A ball screw lifts the head of a small dispensing robot, and this block holds its upper end against thrust of 225 N in use and 670 N at the motor's limit. Taking the screw's axis and the Z unit's underside as datum, the block mounts on a flat base plate 40 mm behind the axis, somewhere between heights 207 and 229, and takes two angular contact bearings of 10 x 26 x 8 mm, stacked from height 213 to 229 and clamped by a flat retainer from above. Below it, the slide's top stops at height 201 against two rubber bumpers 10 mm in diameter and 10 mm long, 17 mm each side and 18 mm behind the axis, and a small home sensor sits on its left side; 300 a year.

The bearing seat's axis has to run parallel to the mounting face, so I mill the block from 6061 and bore the seat in it. It measures 50 x 56 x 21.7 mm.

The 26 mm bore takes both bearings on a shoulder with a 21 mm opening. The top face ends at 228.7, so the bearings stand 0.3 mm proud and the retainer presses on them, not on the block.

At 670 N the 40 mm lever makes 26.8 N m. Two M5 screws at mid-height act over 10.7 mm, so each sees about 1,250 N, well inside an M5's strength. Two 4 mm dowels carry the shear and hold the screw's alignment when the block is taken off.

The bumpers are 10 mm long but have only 6 mm below the block. They stand in pockets 4 mm deep and 13 mm wide, which leaves the rubber room to swell.

The model, in CadQuery:

```python
"""Thrust block. Holds the screw's pair of angular contact bearings, and the slide's upper bumpers."""

import cadquery as cq

PITCH = {3: 0.5, 4: 0.7, 5: 0.8, 6: 1, 12: 1.75}
CORE = {3: 2.5, 4: 3.3, 5: 4.2, 6: 5, 12: 10.2}
LEAD_IN = 0.5
DOWELS, DOWEL_FIT = {4: 12, 5: 16}, 0.02  # ISO 2338, diameter and length; reamed this much under where a pin is pressed in, and over where it slides
BUFFER_STUD = 6
SENSOR_HOLES = (10, 16.5)
Z_SEAT = 40
THRUST_Z, THRUST_HALF, THRUST_FRONT = (207, 229), 25, -16
SCREW_SHOULDER = THRUST_Z[0] + 6
Z_BUMPER_POCKET = (13, 4)
RETAINER_GAP = 0.3  # the bearings stand proud of their block, so that the retainer clamps them
THRUST_SEAT = 26


def tapped(seats, size, depth):
    """Blind threads at the seats, drilled three pitches deeper."""
    return seats.cboreHole(CORE[size], size, depth, depth + 3 * PITCH[size])


top = THRUST_Z[1] - RETAINER_GAP
top_face = cq.Workplane("XY", origin=(0, 0, top))
back_face = cq.Workplane("ZX", origin=(0, Z_SEAT, sum(THRUST_Z) / 2))
sensor_face = cq.Workplane("ZY", origin=(-THRUST_HALF, 0, THRUST_Z[0] + 2))
bumper_face = cq.Workplane("YX", origin=(0, 18, THRUST_Z[0]))
bumper_floor = cq.Workplane("YX", origin=(0, 18, THRUST_Z[0] + Z_BUMPER_POCKET[1]))
UPPER_BUMPERS = [(0, -17), (0, 17)]

housing = (
    cq.Workplane("XY", origin=(0, (THRUST_FRONT + Z_SEAT) / 2, THRUST_Z[0]))
    .box(2 * THRUST_HALF, Z_SEAT - THRUST_FRONT, top - THRUST_Z[0], centered=(True, True, False))
    .copyWorkplane(top_face)
    .cboreHole(21, THRUST_SEAT, top - SCREW_SHOULDER)
    .faces(">Z")
    .edges("%CIRCLE")
    .chamfer(LEAD_IN)
)
housing = tapped(housing.copyWorkplane(back_face).pushPoints([(0, -9), (0, 9)]), 5, 13)
housing = (
    housing.copyWorkplane(back_face)
    .pushPoints([(0, -20), (0, 20)])
    .hole(4 + DOWEL_FIT, DOWELS[4] / 2 + 1.5)
)
housing = tapped(housing.copyWorkplane(top_face).rarray(28, 22, 2, 2), 3, 7.5)
housing = tapped(housing.copyWorkplane(sensor_face).pushPoints([(u, 0) for u in SENSOR_HOLES]), 3, 6.5)
housing = housing.copyWorkplane(bumper_face).pushPoints(UPPER_BUMPERS).hole(*Z_BUMPER_POCKET)
housing = tapped(housing.copyWorkplane(bumper_floor).pushPoints(UPPER_BUMPERS), 4, BUFFER_STUD + 1.5)

result = housing
```
